A drone motor stands on this plate at the end of a tubular arm. With the motor's axis as datum, two tube clamps lie under the plate at 25 mm either side along the arm; their M2.5 screws are 12.5 mm either side of the arm's centreline. Motors of several makes must fit, with M3 screws in crossed pairs on 16 and 19 mm or on 19 and 25 mm, and a shaft end that needs 12 mm of room. The motor pulls up with 20 N and bears down with 12 N on landing. Its leads need tying down beside it. When the arm folds, anything more than 37.9 mm from the axis toward the tip hits the landing gear. We need 9,000 a year.

Routed 2 mm phenolic laminate gives a light, flat seat, and slots cost no more to cut than holes. Short radial slots, 3.1 mm wide, cover 19 to 25 mm. One long diagonal slot also reaches 16 mm, so both kinds of crossed pattern fit. A 12 mm hole clears the shaft.

The strip is 31 mm wide, and swells to a 42 mm disc under the motor to replace what the slots remove. Across the middle about 17.8 mm of width remains. With 20 N halfway between clamps 50 mm apart, the moment is 250 N mm, and the stress about 21 MPa against the 50 MPa I allow.

One end reaches 36.5 mm and carries a curved slot for a cable tie. The other ends at 32 mm. The screw pattern is symmetrical, so the tab can point either way, and even outward it stays inside the 37.9 mm limit.

The model, in build123d:

```python
"""Motor plate. The tab with its tie slot points to +x."""

import math
from build123d import *

SCREW_HOLE = 2.7
CLAMP_PITCH = 25
MOUNT_PITCH = 50
MOTOR_T, MOTOR_BOSS, MOTOR_HOLE, MOUNT_W = 2, 42, 12, 31
MOUNT_END, MOTOR_TAB, MOUNT_BOW, MOUNT_R = 32, 36.5, 3.5, 2
MOTOR_SLOT_W, MOTOR_PATTERNS = 3.1, (19, 25)  # M3 motor screws on 19 and 25 mm; the long slot takes 16 mm too
TIE_SLOT_AT, TIE_SLOT_L, TIE_SLOT_W = 30.5, 13, 4
BOTH = (1, -1)
MOUNT_CLAMPS = [(s * MOUNT_PITCH / 2, 0) for s in BOTH]
MOUNT_HOLES = [(x, s * CLAMP_PITCH / 2) for x, _ in MOUNT_CLAMPS for s in BOTH]


def mount_blank(outer_end):
    """A strip with bowed ends and the four clamp holes."""
    half = MOUNT_W / 2
    with BuildSketch() as blank:
        with BuildLine():
            inner = ThreePointArc((MOUNT_BOW - MOUNT_END, half), (-MOUNT_END, 0), (MOUNT_BOW - MOUNT_END, -half))
            outer = ThreePointArc((outer_end - MOUNT_BOW, -half), (outer_end, 0), (outer_end - MOUNT_BOW, half))
            Line(inner @ 1, outer @ 0)
            Line(outer @ 1, inner @ 0)
        make_face()
        fillet(blank.vertices(), MOUNT_R)
        with Locations(*MOUNT_HOLES):
            Circle(SCREW_HOLE / 2, mode=Mode.SUBTRACT)
    return blank.sketch


small, large = (d / 2 for d in MOTOR_PATTERNS)
with BuildLine() as tie:
    half = math.degrees(TIE_SLOT_L / 2 / TIE_SLOT_AT)
    CenterArc((0, 0), TIE_SLOT_AT, -half, 2 * half)
with BuildPart() as plate:
    with BuildSketch() as outline:
        add(mount_blank(MOTOR_TAB))
        Circle(MOTOR_BOSS / 2)
        fillet([v for v in outline.vertices() if abs(v.X) < MOTOR_BOSS / 2 and abs(abs(v.Y) - MOUNT_W / 2) < 0.01], MOUNT_R)
        Circle(MOTOR_HOLE / 2, mode=Mode.SUBTRACT)
        for angle in (0, 90, 135):
            with PolarLocations((small + large) / 2, 2, start_angle=angle):
                SlotCenterToCenter(large - small, MOTOR_SLOT_W, mode=Mode.SUBTRACT)
        SlotCenterToCenter(2 * large, MOTOR_SLOT_W, rotation=45, mode=Mode.SUBTRACT)
        SlotArc(tie.edge(), TIE_SLOT_W, mode=Mode.SUBTRACT)
    extrude(amount=MOTOR_T)

result = plate.part
```
